- Protects insulated wires where they turn through a drilled hole in a motor's aluminium wall.
- Hole: 10.5 across. Datum: its axis and the wall's outer face.
- The part is used in two walls. One is 2.0 thick at its thinnest, with a potted ring 2.5 below the outer face; the other is about 6 thick.
- Over the hole sits a metal box. Its round room is 11.4 across at the wall and narrows by 3° a side. A cable enters that room from the side, the lowest edge of its opening 3.75 above the wall.
- Wires: four of 2 mm, or fifteen of 0.9 mm.
- No fasteners fit here, and it must not work loose with vibration.
- About 97 °C; 40,000 a year.

The box can hold the bush down if both have the same taper. The shoulder is 11.2 across at the wall and narrows by 3° over 3.5 mm, with 0.1 of play all round. Lifting closes that play after 0.1/tan 3° = 1.9 mm. The spigot is 2.2 long, so it cannot leave the hole.

That alone does not keep it down. With a plain shoulder, vibration can lift it by those 1.9 mm: only 0.3 of the spigot then stays in the hole, the thinner wall's inner edge is bare, and the rim stands 5.4 above the wall, in front of the cable's opening. So the shoulder has three ribs 0.5 wide, 0.05 high at the wall and 0.2 at its top. They still lean in by half a degree, and leave the mould. The box crushes each by 0.1 at the top as it is screwed on, and no play is left to lift through.

The height of 3.5 keeps it just below the cable's opening. The spigot is 10.3 across. It reaches through the thinner wall where that is 2.0 thick, leaves the last 0.3 bare at the sides of the hole, and stops 0.3 above the potted ring. In the 6 mm wall it covers only the outer edge, where the wires turn; the inner edge stays bare and must be deburred.

The bore is 9, which leaves a wall of about 0.6 in the spigot. PA6 fills that, is smooth against the wires and stands the heat. The wires turn over the upper mouth of the bore, where a sharp corner would cut into their insulation. That mouth is rounded to 0.5, and the lower to 0.3. The tool parts at the shoulder, with half a degree of draft on spigot and bore. Its upper half forms the upper rounding and meets the bore's core 0.5 below the top; that line must be free of flash.

The part in CadQuery (millimetres):

```python
"""Wire bush. It keeps the cores off the edges of the wire hole. Its shoulder lies on the frame, and the box's taper crushes its ribs and holds it down."""

import math
import cadquery as cq

CORE_DRAFT = 3
WIRE_HOLE_D = 10.5
MOULD_DRAFT = 1
BOX_ROOM_D = 11.4
BUSH_BORE, BUSH_H, BUSH_SPIGOT_L, BUSH_PLAY = 9, 3.5, 2.2, 0.2
UPPER_MOUTH_R, LOWER_MOUTH_R = 0.5, 0.3  # the wires turn over the upper one
RIBS, RIB_W, RIB_FOOT, RIB_TOP = 3, 0.5, 0.05, 0.2  # how far they stand out at the wall and at the top; the box crushes them


def tan(degrees):
    return math.tan(math.radians(degrees))


def section(*points):
    """A half section, as (radius, z), to revolve about Z."""
    return cq.Workplane("XZ").polyline(points).close()


rim, spigot, bore = (BOX_ROOM_D - BUSH_PLAY) / 2, (WIRE_HOLE_D - BUSH_PLAY) / 2, BUSH_BORE / 2
lean, top = tan(MOULD_DRAFT / 2), rim - BUSH_H * tan(CORE_DRAFT)
bush = (
    section(
        (bore, BUSH_H), (top, BUSH_H), (rim, 0), (spigot, 0),
        (spigot - BUSH_SPIGOT_L * lean, -BUSH_SPIGOT_L), (bore + (BUSH_H + BUSH_SPIGOT_L) * lean, -BUSH_SPIGOT_L))
    .revolve(360, (0, 0, 0), (0, 1, 0))
    .faces(">Z").edges(cq.selectors.RadiusNthSelector(0)).fillet(UPPER_MOUTH_R)
    .faces("<Z").edges(cq.selectors.RadiusNthSelector(0)).fillet(LOWER_MOUTH_R)
)
rib = section(
    (top - RIB_TOP, 0), (rim + RIB_FOOT, 0), (top + RIB_TOP, BUSH_H), (top - RIB_TOP, BUSH_H)
).extrude(RIB_W / 2, both=True)
for k in range(RIBS):
    bush = bush.union(rib.rotate((0, 0, 0), (0, 0, 1), k * 360 / RIBS))

result = bush
```
